An aerial stands upright on the back of an underwater vehicle, where tag lines get dragged across it. Two posts and a ring on top of them form a guard; this part is a post.

- Foot: on a flat 2 mm steel pad over an 11 mm plastic skin, with a 4.5 mm hole through both. It can be reached from below.
- Top: a steel ring 2 mm thick with 4.5 mm holes, its underside 206 mm above the pad.
- Aerial: 34 mm diameter and 197 mm tall, midway between the posts, which stand 70 mm apart. Metal near it should be slim.
- A line pulls 50 N sideways at the ring, shared by both posts.
- Sea water and sun; no upkeep.
- 12 posts a year.

Slim and bare in the sea means stainless 316 round bar. The worst pull is square to the pair of posts: 25 N × 206 mm = 5.15 N m at each foot.

An 8 mm rod with an M4 thread in its end has a modulus of about 47 mm³ there, so it sees 110 MPa against a yield near 205. The thread leaves 2 mm of wall.

The foot is weaker than that, and it sets the bar's size. Its face can only press on the pad; the screw in its middle does all the pulling. With half the face, less the 4.5 mm hole, pressing at yield, a 7 mm bar holds 205 × 2/3 × (3.5³ − 2.25³) = 4300 N mm, or 4.3 N m, which is 16% short of 5.15. So the bar is 8 mm, which holds 205 × 2/3 × (4³ − 2.25³) = 7200 N mm, or 7.2 N m. The screw then pulls about 1.8 kN and gets a 12 mm washer under its head, or it would crush the plastic skin. With a washer 1 mm thick, an M4 × 20 screw reaches 20 − 1 − 11 − 2 = 6 mm into the post.

The bar keeps its stock diameter. It is faced to 206 mm on the lathe, then drilled and tapped M4, 10 deep, on the axis at both ends. Square faces matter, because the foot resists tipping by bearing on the pad's surface. Both ends are alike, so it cannot go in upside down.

The gap to the aerial is 35 − 17 − 4 = 14 mm.

CAD program (OpenSCAD, mm):

```openscad
// Mast cage rod.

$fn = 96;

HULL_R = 350;
MAST_CAGE = [88, 70, 558];  // top ring's diameter, distance of the rods, height of the ring's underside above the hull's axis
CAGE_ROD_D = 8;  // the foot of a 7 mm bar is too weak for the pull
MAST_PAD_T = 2;
MAST_BASE = HULL_R + MAST_PAD_T;
TAP_D = 4;
TAP_DEPTH = 10;
PITCH = 0.7;
eps = 0.01;

length = MAST_CAGE[2] - MAST_BASE;

// Tapped hole with its mouth at the origin and z out of the piece.
module tap(d, depth, pitch) {
    core = d - pitch;
    core_depth = depth + 3 * pitch;
    translate([0, 0, -depth])
        cylinder(d = d, h = depth + eps);
    translate([0, 0, -core_depth])
        cylinder(d = core, h = core_depth + eps);
}

module cage_rod() {
    difference() {
        cylinder(d = CAGE_ROD_D, h = length);
        rotate([180, 0, 0])
            tap(TAP_D, TAP_DEPTH, PITCH);
        translate([0, 0, length])
            tap(TAP_D, TAP_DEPTH, PITCH);
    }
}

cage_rod();
```
